Under each jack of a motion platform a plastic cup sits on a steel ball foot, and this ring stops the cup from dropping off when the platform is carried. The ball is 24 mm in diameter; above it come an 18 mm neck and then a 22.5 mm shoulder, over which the ring is slipped before the foot goes into its jack. Heights count from the ball's centre. The cup surrounds the ring with six springy fingers, 28.9 mm across inside, with a lip of 28 mm from 2 mm up to their tips at 4 mm. The ring carries only the cup's weight, but the cup must snap on by hand and pull off again for service, and the foot leans up to 6°. We need twelve a year, for dry indoor use.

The ring has to pass the 22.5 mm shoulder but not the 24 mm ball. I take the ball's own sphere, with 0.1 mm of play, as the inside shape and stop the ring 4 mm above the centre. There the opening is 22.7 mm: it clears the shoulder, and the ball can't get through. The 18 mm neck begins 7.9 mm above the centre, well clear of the ring, so the foot can lean 6° freely.

Outside it is 27.94 mm, just inside the cup's lip, with a barb 28.7 mm across. The barb's lower flank is a long, gentle slope, so the fingers ride over it easily. The ring is loose on the foot and would slide up ahead of the cup, so a fork behind it must hold it down while the cup is pushed on by hand. Its upper flank is at 45°, steeper, so the cup holds better than it goes on but still comes off. A square edge there would lock it for good.

Acetal slides well on steel. The ring is turned complete from bar, with no second operation.

The model, in CadQuery:

```python
"""Cup ring. z = 0 is the cup's underside, and the ball's centre lies at z = 14.5.

The barb's back slopes at 45 degrees, so the cup comes off again.
"""

import cadquery as cq

BALL_D = 24
BALL_Z = 14.5
BALL_PLAY = 0.1
CUP_H = 18.5
RING_D, RING_PLAY, RING_BARB, RING_GROOVE = 28, 0.06, 0.35, 2


def turned(*outline):
    """Revolves an outline of (radius, z) about z."""
    return cq.Workplane("XZ").polyline(outline).close().revolve(360, (0, 0, 0), (0, 1, 0))


CATCH_Z = BALL_Z + RING_GROOVE - RING_PLAY
BARB_Z = CATCH_Z - RING_BARB - RING_PLAY / 2

outside, barb = (RING_D - RING_PLAY) / 2, RING_D / 2 + RING_BARB
ball = cq.Workplane("XY", origin=(0, 0, BALL_Z)).sphere((BALL_D + BALL_PLAY) / 2)
ring = turned(
    (0, BALL_Z),
    (outside - 0.2, BALL_Z),
    (barb, BARB_Z - 0.3),
    (barb, BARB_Z),
    (outside, CATCH_Z),
    (outside, CUP_H),
    (0, CUP_H),
).cut(ball)

result = ring
```
